A robot turns a full circle on its base and must then meet a hard stop. A pin on the turning part pushes this piece aside until it rests on a wall.
- Datum: the pivot, 335 mm from the robot's axis, with x pointing to that axis.
- Pivot: 16 mm shoulder screw, with 12.25 mm between its seat and its head.
- Pin: 40 mm across, on a 205 mm radius, so it passes the pivot at 130 mm.
- Two walls, 10 mm high, stand 20 mm outside lines through the pivot at ±15°, and are straight to about x = 75.
- The pin must stop just past the half turn from either side.
- The blow reaches 34 kN. The pin bends as it stops and must not slip off the end.
- Outdoor-like dirt and spatter; 1,500 a year.

The blow settles the material. Resting on the wall, the toggle is free from 72 mm outward, and the pin hits it about 51 mm further on. The section there is 40 × 11.7 mm, or 3,120 mm³, so 34 kN gives about 560 MPa. Structural steel at 355 MPa would bend. Wear plate of 450 HB yields at roughly 1,200 MPa, and a laser cuts it to shape with no later hardening.

The toggle is cut from 12 mm plate, and any blank over 11.7 mm is ground down to that before it is painted. Plate of exactly 12 mm would have 0.25 mm to spare under the screw head, but rolled plate can come half a millimetre thicker, and paint adds to that, so the screw could clamp the toggle. At 11.7 mm there is 0.55 mm for paint and play. The flanks widen from 19 to 20 mm either side of the centre line, so the toggle rests on the wall at its widest point. Beyond 72 mm they taper towards 8 mm, because the narrower the toggle is at the pin, the later the pin stops.

It reaches 150 mm from the pivot, well past the contact, so the bending pin stays on the flank. The pivot hole is 16.4 mm, loose enough to swing when dirty.

CAD program (build123d, mm):

```python
"""Stop toggle. The origin is on the robot's axis, at the underside of its base: the pivot stands at x = -335, and the toggle lies on z = 172."""

import math
from typing import NamedTuple
from build123d import *

CENTRE = (0, 0)
PITCH = {3: 0.5, 4: 0.7, 5: 0.8, 6: 1, 8: 1.25, 10: 1.5, 12: 1.75}


def sign(side):
    return 1 if side[0] == "+" else -1


def spot(side, level, point=CENTRE):
    a, b = point[:2]
    return Vector({"X": (level, a, b), "Y": (a, level, b), "Z": (a, b, level)}[side[1]])


def plane(side, level, point=CENTRE):
    return Plane(spot(side, level, point), x_dir=spot(side, 0, (1, 0)), z_dir=spot(side, sign(side)))


def on(side, level, point=CENTRE, angle=0):
    """The place of a piece that stands on that side, turned by angle about its own axis."""
    return plane(side, level, point).location * Rot(0, 0, angle)


def polar(radius, angle, centre=CENTRE):
    return centre[0] + radius * math.cos(math.radians(angle)), centre[1] + radius * math.sin(math.radians(angle))


def rotated(corners, angle, centre=CENTRE):
    return [(*polar(c[1], angle + 90, polar(c[0], angle, centre)), *c[2:]) for c in corners]


def rounded(corners):
    """Where each corner (a, b, radius) begins, its middle, and where it ends."""
    corners = [c for k, c in enumerate(corners) if math.dist(c[:2], corners[k - 1][:2]) > 1e-6]
    points, arcs = [Vector(c[0], c[1]) for c in corners], []
    for k, (corner, here) in enumerate(zip(corners, points)):
        radius = corner[2] if len(corner) > 2 else 0
        back, ahead = (points[k - 1] - here).normalized(), (points[(k + 1) % len(points)] - here).normalized()
        if not radius:
            arcs.append((here, here, here))
            continue
        half = math.radians(back.get_angle(ahead)) / 2
        reach = radius / math.tan(half)
        arcs.append((here + back * reach, here + (back + ahead).normalized() * (radius / math.sin(half) - radius), here + ahead * reach))
    return arcs


def outline(corners):
    arcs, edges = rounded(corners), []
    for (start, middle, end), following in zip(arcs, arcs[1:] + arcs[:1]):
        if (end - start).length > 1e-6:
            edges.append(Edge.make_three_point_arc(start, middle, end))
        if (following[0] - end).length > 1e-6:
            edges.append(Edge.make_line(end, following[0]))
    face = Face(Wire(edges))
    return face if face.normal_at().Z > 0 else outline(corners[::-1])


def flat_sketch(side, corners):
    flip = plane(side, 0).y_dir.dot(spot(side, 0, (0, 1)))
    return outline([(c[0], c[1] * flip, *c[2:]) for c in corners])


def prism(side, level, corners, height, draft=0, edge=0):
    """An outline extruded toward side, with draft, and with a radius round its far edge."""
    face = flat_sketch(side, corners)
    solid = Solid.extrude_taper(face, (0, 0, height), draft) if draft else Solid.extrude(face, (0, 0, height))
    if edge:
        solid = solid.fillet(edge, solid.faces().sort_by(Axis.Z)[-1].edges())
    return solid.moved(on(side, level))


def revolved(axis, profile, point=CENTRE, start=0):
    """A profile of (radius, level, corner radius) turned about an axis through point."""
    return Solid.revolve(outline(profile).moved(Plane.XZ.location), 360, Axis.Z).moved(on("+" + axis, 0, point, start))


class Holes(NamedTuple):
    """Holes that begin at level. kind: drill, ream, tap, or spot for a flat bottom. drilled: depth of the pilot hole."""

    name: str
    side: str
    level: float
    points: list
    d: float
    depth: float
    kind: str = "drill"
    through: bool = False
    fine: float = 0
    drilled: float = 0

    @property
    def pitch(self):
        return self.fine or PITCH[self.d]

    @property
    def pilot(self):
        if self.kind == "tap":
            return round(self.d - self.pitch + 0.01, 1), self.drilled or self.depth + (0 if self.through else math.ceil(3 * self.pitch))
        return (self.d - 0.2, self.depth + (0 if self.through else 1)) if self.kind == "ream" else (self.d, self.depth)

    def solids(self):
        d, depth = self.pilot
        point = 0 if self.through or self.kind == "spot" else d / 2 * math.tan(math.radians(20))
        step = [(d / 2, -depth), (d / 2, -self.depth)] if depth > self.depth else []
        hole = revolved("Z", [(0, -depth - point), *step, (self.d / 2, -self.depth), (self.d / 2, 0), (0, 0)])
        return [hole.moved(on(self.side, self.level, p)) for p in self.points]

    def threads(self):
        end = self.level - sign(self.side) * self.depth
        return [{"male": False, "d": self.d, "pitch": self.pitch, "from": spot(self.side, self.level, p), "to": spot(self.side, end, p)} for p in self.points]


def cut(*solids):
    add(list(solids), mode=Mode.SUBTRACT)


def machine(features):
    cut(*[solid for feature in features for solid in feature.solids()])


BOX_TOP = 170
TOGGLE_PIVOT = (-335, 0)
TOGGLE_PIN = 16
TOGGLE_HALF = 20
TOGGLE_SHEET = 11.7  # 12 mm plate, ground before it is painted, so that the screw's head can't clamp it
TOGGLE_SEAT = BOX_TOP + 2
TOGGLE_REACH = 150  # the tip reaches well past the stop pin, which stays on the flank while it bends


def pierce(side, level, points, d, depth):
    machine([Holes("", side, level, points, d, depth, through=True)])


flank = [(-19, TOGGLE_HALF - 1, 18), (72, TOGGLE_HALF, 2), (TOGGLE_REACH, 8, 7)]
with BuildPart() as toggle:
    add(prism("+Z", TOGGLE_SEAT, rotated([*flank, *[(x, -y, r) for x, y, r in flank[::-1]]], 0, TOGGLE_PIVOT), TOGGLE_SHEET))
    pierce("-Z", TOGGLE_SEAT, [TOGGLE_PIVOT], TOGGLE_PIN + 0.4, TOGGLE_SHEET)

result = toggle.part
```
